- Top fitting of the swinging fuse holder in a 27 kV outdoor cutout. 20,000 a year.
- Datum: fuse tube's axis and top end. The tube is 25 mm outside, with a 4 mm wall over a liner of 12.7 mm bore.
- A 19 mm button-head fuse link drops in; its head seats 22 mm up, under an M22 x 1.5 cap.
- A 25 mm hook-stick prong pulls outward with 200 N, centred 53 mm out and 32 mm down.
- Blade spacer: axis 21 mm inward, 20 mm down, pointing forward. It seats 19 mm in front of the tube's axis, with a 14 mm square key 7.5 mm long and an M5 screw.
- Blade spring: 2.5 mm peg, parallel to that axis, 27.3 mm inward, 3.5 mm down.
- When slammed, the holder must stop within 4 mm on a guide 38 mm inward, ending 19 mm down.
- Carries 50 A briefly; salt air.

Tube, cap, hook stick, blade and spring all meet here, so one investment casting replaces a stack of joints. Aluminium bronze conducts and stands salt air bare. Only the neck and the cross holes are machined.

- **Socket:** 25.3 mm bore, 32 mm deep, for cement. A 3 mm cross pin sits 13 mm off the axis, so it cuts 1 mm into the tube's wall and leaves the bore open.
- **Neck:** the thread relief is 19.8 mm, which leaves 3.55 mm of wall round the 12.7 mm bore.
- **Pull ring:** 33 mm clear for the 25 mm prong, 6 mm thick. Taken as a free ring, it sees 0.318 x 200 x 19.5 / 21.2 = 58 MPa.
- **Boss:** its 14.5 mm square pocket is 8.1 mm deep. The 7.5 mm key can't touch bottom, so the spacer seats on the boss's face.
- **Ear:** 8 mm thick, with a 2.8 mm hole for the spring's peg. Its edge stands 34.5 mm from the axis and meets the guide after 3.5 mm.

CAD program (CadQuery, mm):

```python
"""Upper ferrule. Origin: on the fuse tube's axis at the ferrule's lower end, 32 mm below the tube's top end; X outward, Z up, front at -Y."""

from math import cos, radians, sin
import cadquery as cq

CHUTE_OFFSET = 50
TUBE_BOTTOM = -214
TUBE_L = 344
BORE = 12.7
FERRULE_D = 32
FERRULE_BORE = 25.3
UPPER_Z = 98
UPPER_H = 39
CROSS_PIN_D = 3
CROSS_PIN_L = 20
CROSS_PIN_X = 13
UPPER_PIN_Z = 21
SOCKET_H, EAR_W = TUBE_BOTTOM + TUBE_L - UPPER_Z, 8
THREAD_D = 22
RELIEF = 3
NECK_H = 15
NECK_RELIEF_D = 19.8
RING_X, RING_R, RING_WIRE = 53, 19.5, 6
BUMPER_X, BUMPER_TOP, BUMPER_R = -34.5, 34, 5  # the ferrule's ear meets the guide when the holder is slammed shut
BLADE_PIVOT = (-21, 12)
BLADE_T = 3
BLADE_BACK = CHUTE_OFFSET - BLADE_T / 2
SHOULDER_L = 40
WAVE_H = 2  # the wave spring presses the blade onto the spacer: it keeps the blade square and its current off the pivot
SCREW_SEAT = BLADE_BACK + BLADE_T + WAVE_H - SHOULDER_L
SPACER_FLOOR = 2
SPACER_FOOT = SCREW_SEAT - SPACER_FLOOR
KEY_FLOOR = SPACER_FOOT - 0.6
SPACER_KEY = 14
BOSS_D = 25
BOSS_H = 19
SNAP_COIL_R = 12
SNAP_HOLE = 2.8
SNAP_START = 158
SNAP_LEG = 13


def turned(x, y, angle):
    a = radians(angle)
    return x * cos(a) - y * sin(a), x * sin(a) + y * cos(a)


SNAP_ANCHOR = (cq.Vector(*BLADE_PIVOT) + cq.Vector(*turned(SNAP_COIL_R, -SNAP_LEG, SNAP_START))).toTuple()[:2]


def upper_ferrule_casting():
    top, root, crest = UPPER_H + NECK_H, NECK_RELIEF_D / 2, THREAD_D / 2
    body = (
        cq.Workplane("XZ")
        .moveTo(0, 0)
        .lineTo(FERRULE_D / 2, 0)
        .lineTo(FERRULE_D / 2, UPPER_H - 2)
        .tangentArcPoint((-2, 2))
        .lineTo(root, UPPER_H)
        .lineTo(root, UPPER_H + RELIEF)
        .lineTo(crest, UPPER_H + RELIEF)
        .lineTo(crest, top - 1)
        .lineTo(crest - 1, top)
        .lineTo(0, top)
        .close()
        .revolve(360, (0, 0, 0), (0, 1, 0))
    )
    # web of the pull ring
    web = (
        cq.Workplane("XZ")
        .polyline([(10, 1), (31, 1), (35, -6), (46, 18), (15, UPPER_H - 2), (10, UPPER_H - 2)])
        .close()
        .extrude(2, both=True)
        .edges(cq.selectors.NearestToPointSelector((31, 0, 1)))
        .fillet(8)
        .cut(cq.Workplane("XZ").moveTo(RING_X, 0).circle(RING_R).extrude(5, both=True))
    )
    ring = cq.Solid.makeTorus(RING_R, RING_WIRE / 2, cq.Vector(RING_X, 0, 0), cq.Vector(0, -1, 0))
    # ear that anchors the blade spring
    ear = (
        cq.Workplane("XZ")
        .polyline([(-10, 1), (-10, BUMPER_TOP), (BUMPER_X, BUMPER_TOP), (BUMPER_X, 7)])
        .close()
        .extrude(EAR_W / 2, both=True)
        .edges("|Y")
        .edges("<X")
        .fillet(BUMPER_R)
    )
    boss = cq.Workplane("XZ").moveTo(*BLADE_PIVOT).circle(BOSS_D / 2).extrude(BOSS_H)
    # keys the spacer
    key = (
        cq.Workplane("XZ")
        .workplane(offset=KEY_FLOOR)
        .moveTo(*BLADE_PIVOT)
        .rect(SPACER_KEY + 0.5, SPACER_KEY + 0.5)
        .extrude(BOSS_H)
    )
    pin_boss = (
        cq.Workplane("XZ")
        .moveTo(CROSS_PIN_X + 1, UPPER_PIN_Z)
        .circle(4)
        .extrude(CROSS_PIN_L / 2, both=True)
    )
    return (
        body.union(web)
        .union(ring)
        .union(ear)
        .union(boss)
        .cut(key)
        .union(pin_boss)
        .cut(cq.Workplane("XY").circle(FERRULE_BORE / 2).extrude(SOCKET_H))
        .cut(cq.Workplane("XY").circle(BORE / 2).extrude(2 * top, both=True))
    )


ferrule = upper_ferrule_casting()
for centre, d in ((BLADE_PIVOT, 5), (SNAP_ANCHOR, SNAP_HOLE), ((CROSS_PIN_X, UPPER_PIN_Z), CROSS_PIN_D)):
    ferrule = ferrule.cut(cq.Workplane("XZ").moveTo(*centre).circle(d / 2).extrude(2 * BOSS_H, both=True))

result = ferrule
```
